- Hangs the inner end of a boom under the bow deck of an underwater vehicle.
- Datum: the deck's underside, straight above the boom's inner bolt, in the plane of the boom's aft face.
- The boom's end is a sleeve, 60 mm high, sloping 8 degrees down outboard. An M8 bolt passes through it fore and aft, 117 mm below the datum. This part lies on the aft face and takes the nut.
- The deck is 25 mm polypropylene. It can take M6 threads up to 80 mm aft of the datum.
- A band clamp on the sleeve leaves 29 mm free beside the bolt.
- Load: 300 N at the bolt in any direction across the boom, from 100 N at the boom's far end.
- Seawater to 300 m, rough handling.
- One per vehicle, 12 a year.

One bent strip joins a level deck to an upright boom face, with no weld to corrode. It is laser-cut from 8 mm 316 and bent once, with an inner radius of 15 mm. The screw holes are drilled after bending, so the bend's tolerance doesn't shift them.

The strip is 56 mm wide, which clears the band by 1 mm. Its leg runs 20 mm past the bolt. The foot points aft and is 74 mm long, with four M6 holes in two rows, 32 and 58 mm from the leg's front face. Four screws share the pull on the plastic threads.

A fore-and-aft load is the worst: 300 N x 113 mm = 34 N m at the first row. There two 6.6 mm holes leave 42.8 mm of width, and the stress is about 75 MPa, well under the steel's yield. The free corners have 8 mm radii for the crew's hands.

CAD program (CadQuery, mm):

```python
"""Boom hanger."""

import math
import cadquery as cq

DECK_UNDER = 520
STRIP = 8
STRIP_BEND = 15
STRIP_SCREWS = 18
BOOM_ROWS = (32, 58)
SLEEVE_LONG = 160
STARBOARD_BOOM = ((-175, -672, 410), -8, 760)
SLEEVE_BOLTS = 30
CLEAR = {3: 3.4, 4: 4.5, 5: 5.5, 6: 6.6, 8: 9, 10: 11, 12: 13.5, 16: 17}


def hanger_screws(rows):
    return [(s * STRIP_SCREWS, y) for y in rows for s in (1, -1)]


def hanger(wide, drop, rows):
    """A bent strip: the foot lies under the deck and points aft, the leg hangs down."""
    foot = rows[-1] + 16
    bend = STRIP_BEND + STRIP
    strip = (
        cq.Workplane("YZ")
        .moveTo(0, -drop)
        .lineTo(0, -bend)
        .tangentArcPoint((bend, 0), relative=False)
        .lineTo(foot, 0)
        .lineTo(foot, -STRIP)
        .lineTo(bend, -STRIP)
        .tangentArcPoint((STRIP, -bend), relative=False)
        .lineTo(STRIP, -drop)
        .close()
        .extrude(wide / 2, both=True)
        .edges("(|Y and <Z) or (|Z and >Y)")
        .fillet(8)
    )
    screws = cq.Workplane("XY").pushPoints(hanger_screws(rows)).circle(CLEAR[6] / 2).extrude(-STRIP)
    return strip.cut(screws)


root, angle, _ = STARBOARD_BOOM
drop = DECK_UNDER - (root[2] + (SLEEVE_LONG / 2 - SLEEVE_BOLTS) * math.sin(math.radians(angle)))
bolt = cq.Workplane("XZ").center(0, -drop).circle(CLEAR[8] / 2).extrude(-STRIP)

result = hanger(56, round(drop) + 20, BOOM_ROWS).cut(bolt)
```
